Four of these carry a 130 g solar car over smooth floors. A child fits them by hand.
- Speed is to be 0.2 m/s at 89 rpm.
- The ABS hub it goes on, with depths from the wheel's outer side: a 29 mm rim with a bead 0.3 mm high at 1.6 mm; a flat back at 4.2 mm; a 13 mm boss that ends at 9 mm; three tubes on the back, 5.8 mm across and 2 mm long, on a 20 mm circle.
- A 7.8 mm axle passes through the middle.
- Parts of the car's body begin 15.5 mm from the wheel's outer side.
- Drive is up to 9 mN m. A leaning hand adds up to 20 N on one wheel.
- It may stand in sun at 50 °C.

0.2 m/s at 89 rpm gives a rolling diameter of 0.2 / (π x 89 / 60) = 43 mm. TPE grips the floor, stretches over the hub by hand and is injection moulded like any plastic.

A solid ring would be heavy and slow to cool. This one is hollowed from the inner side and left with walls of about 1.6 mm, and 2.3 mm in the tread between its notches. How far it squashes under 20 N is to be tested.

The opening is 28.6 mm, so the rim stretches it by 0.4 mm, and a groove takes the hub's bead. A web 1.6 mm thick has three holes for the hub's tubes, which carry the drive. A thin cup closes round the boss and leaves a free hole for the axle.

The tread has two staggered rows of 18 notches, 0.6 mm deep. The mould parts on the rib between them.

The model, in CadQuery:

```python
"""Tyre. A hollow tread ring with a web and a boss that take the hub, whose three tubes drive it; two staggered rows of notches."""

import cadquery as cq

LEAD = 0.3  # lead-in of the openings that take the hub
AXLE_D = 7.8
WHEEL_D, TYRE_W, SIDEWALL_R = 43, 7.5, 20.9
TREADS, TREAD_L, TREAD_W, TREAD_R = 18, 4, 3, 0.8
TYRE_WALL, TYRE_SHOULDER, TYRE_FLOOR = 1.6, 1.4, 1  # wall of ring and web, depth of the bevel beside the tread, floor of the cup round the hub's boss
TYRE_GRIP, BOSS_GRIP = 0.4, 0.08  # the tyre is stretched over the hub's rim, and over its boss and tubes
HUB_BEAD, HUB_RAMP = 0.3, 0.4  # a bead round the rim keeps it on
HUB_D, HUB_DISH, HUB_WALL = 29, 3, 1.2
HUB_STEP = 1.6
HUB_BOSS_D, HUB_BOSS_L = 13, 6
HUB_HOLES = 3
HUB_HOLE_R = 10
HUB_TUBE_D = 5.8
END_PLAY = 0.2


def turned(*outline):
    """A body of revolution about z from (radius, z) corners."""
    return cq.Workplane("XZ").polyline(outline).close().revolve(360, (0, 0, 0), (0, 1, 0))


HUB_BACK, HUB_FOOT = -HUB_DISH - HUB_WALL, -HUB_DISH - HUB_BOSS_L


def rim_bead(r):
    """Corners of the bead round the hub's rim, and of its groove in the tyre, from the back outward."""
    return [(r + height, k * HUB_RAMP - HUB_STEP) for k, height in ((-2, 0), (-1, HUB_BEAD), (1, HUB_BEAD), (2, 0))]


def tread_notch():
    """A round-cornered notch in the tread on +x, about a sidewall at z = 0."""
    sidewall = cq.Workplane("XY").circle(SIDEWALL_R).extrude(1.5 * TREAD_W, both=True).rotate((0, 0, 0), (0, 0, 1), 180)
    return (
        cq.Workplane("XY")
        .box(WHEEL_D / 2 + 1, TREAD_L, 2 * TREAD_W, centered=(False, True, True))
        .edges("|X")
        .fillet(TREAD_R)
        .cut(sidewall)
    )


tread, rim, boss, tube = WHEEL_D / 2, (HUB_D - TYRE_GRIP) / 2, (HUB_BOSS_D - BOSS_GRIP) / 2, (HUB_TUBE_D - BOSS_GRIP) / 2
eye = AXLE_D / 2 + END_PLAY
web, foot = HUB_BACK - TYRE_WALL, HUB_FOOT - TYRE_FLOOR
tyre = turned(
    (rim + LEAD, 0), (rim, -LEAD), *rim_bead(rim)[::-1], (rim - 0.1, HUB_BACK), (boss + LEAD, HUB_BACK), (boss, HUB_BACK - LEAD), (boss - 0.1, HUB_FOOT), (eye, HUB_FOOT), (eye, foot),
    (boss + 0.8, foot), (boss + 0.9, web), (rim, web), (rim + 0.2, 1 - TYRE_W), (rim + TYRE_WALL - 0.2, 1 - TYRE_W), (rim + TYRE_WALL, -TYRE_WALL),
    (SIDEWALL_R - TYRE_WALL - 0.2, -TYRE_WALL), (SIDEWALL_R - TYRE_WALL, -TYRE_W), (SIDEWALL_R - 0.4, -TYRE_W), (tread - 0.1, TYRE_SHOULDER - TYRE_W), (tread, -TYRE_W / 2),
    (tread - 0.1, -TYRE_SHOULDER), (SIDEWALL_R - 0.4, 0),
)

socket = turned((0, 0), (tube + LEAD, 0), (tube, -LEAD), (tube - 0.04, -TYRE_WALL), (0, -TYRE_WALL))
for i in range(HUB_HOLES):
    tyre = tyre.cut(socket.translate((HUB_HOLE_R, 0, HUB_BACK)).rotate((0, 0, 0), (0, 0, 1), i * 360 / HUB_HOLES))

notch = tread_notch()
for z, start in ((0, 0), (-TYRE_W, 180 / TREADS)):
    for i in range(TREADS):
        tyre = tyre.cut(notch.translate((0, 0, z)).rotate((0, 0, 0), (0, 0, 1), start + i * 360 / TREADS))

result = tyre
```
